- A beam across the deck of a tracked robot, at the front or rear edge. It is the base for whatever stands on the deck there.
- Datum: middle of the deck's width, deck surface. The deck is 424 mm wide.
- Deck screws: M6 from below at ±165.
- At the rear: an upright plate on the rear face, M6 at ±165 and 20 mm up. Two 40 × 40 posts stand on top at −103 and +48, with M6 corner brackets.
- At the front: a lamp bracket on top, one M6 at +78.
- The rear equipment weighs about 6 kg and gets shaken on stairs.
- Outdoors, handled by crews.
- 40 a year, one design for both places.

Three faces need M6 fixings, and the two ends of the robot need them in different places. Slotted profile gives threads anywhere along each face without a drilled hole, so one bar fits front and rear.

The bar is 40 × 40 mm 6063-T6 profile with 8 mm slots, sawn to the deck's full 424 mm. The posts have the same section, so they stand flush on it, and the slot in the rear face lies 20 mm up, where the upright plate's screws are.

T-nuts slide in from the open ends. Those ends are within reach of hands, so their edges are chamfered before the bar is anodised black.

The model, in CadQuery:

```python
"""Crossbar, drawn along z from one sawn end, with its axis on x = y = 0.

y points down: the deck surface is y = 20, and the middle of the deck's width is z = 212.
The 0.3 mm chamfers of the end edges are left undrawn.
"""

import cadquery as cq

HULL_Y = 212
PROFILE = 40


def slotted(length, mouth=4.1, lip=4.3, half=10, knee=8.4, foot=5.4, floor=13, core=6.8):
    """A length of the 40 x 40 profile with 8 mm slots."""
    top = PROFILE / 2
    side = [(mouth, top), (mouth, top - lip), (half, top - lip), (half, top - knee), (foot, top - floor)]
    slot = cq.Workplane("XY").polyline(side + [(-x, y) for x, y in side[::-1]]).close().extrude(length)
    corners = cq.Workplane("XY").rarray(30, 30, 2, 2).rect(6.4, 6.4).extrude(length).edges("|Z").fillet(1)

    bar = cq.Workplane("XY").rect(PROFILE, PROFILE).extrude(length).edges("|Z").fillet(2.5)
    for angle in (0, 90, 180, 270):
        bar = bar.cut(slot.rotate((0, 0, 0), (0, 0, 1), angle))
    bar = bar.cut(cq.Workplane("XY").circle(core / 2).extrude(length))
    return bar.cut(corners)


length = 2 * HULL_Y

result = slotted(length)
```
